- Closes one side of the space between a column and the bellows in front of it, so that weld spatter can't reach the lift's rails and screw.
- The column is a tube 160 wide with 8 mm corner radii. This part is welded to its corner and stays within its width.
- Datum: the column's front face. The bellows' edges run 45 mm in front of it.
- A saddle slides up and down inside, on guide blocks. Its sides are 73.5 mm from the column's middle, those of the blocks 74 mm, and neither must touch.
- The height to close, foot to top plate, is 933 mm.
- No load but a knock. Rail seats on the same column suffer if it is pulled crooked.
- 120 a year.

The guide blocks stand out furthest. Between their sides and the column's outer face there are 6 mm. A 4 mm S235 strip set flush with the outside leaves 2 mm of running room and is stiff enough to stay straight and take a knock.

The strip is 45 mm wide. It starts on the curve of the column's corner and ends 1 mm short of the bellows' edges, so they don't rub. Its 933 mm closes the full height.

A continuous weld that long would bend the column. So the laser sets the welded edge back by 1.5 mm, except at both ends and at four lands 40 mm long. The lands touch the tube and show the welder where to stitch. The narrow slots between them face sideways, away from the saddle. Laser cutting gives this edge at no extra step, and the piece is painted with the column.

CAD program (CadQuery, mm):

```python
"""Column cheek. x runs from the front edge back to the welded edge, y up from the foot; the column's front face is at x = 44."""

import cadquery as cq

COLUMN_H = 933
CHEEK_W = 45
CHEEK_T = 4
SEAM_Z, SEAM_W, STITCH_Z, STITCH_L = (17, 887), 1.5, range(144, 700, 182), 40  # the seam shows between its stitch welds

cheek = cq.Workplane("XY").box(CHEEK_W, COLUMN_H, CHEEK_T, centered=(False, False, True))

seam = (
    cq.Workplane("XY")
    .center(CHEEK_W - SEAM_W / 2, sum(SEAM_Z) / 2)
    .box(SEAM_W, SEAM_Z[1] - SEAM_Z[0], CHEEK_T)
)

stitches = (
    cq.Workplane("XY")
    .pushPoints([(CHEEK_W / 2, z) for z in STITCH_Z])
    .box(CHEEK_W, STITCH_L, CHEEK_T)
)

result = cheek.cut(seam).union(stitches)
```
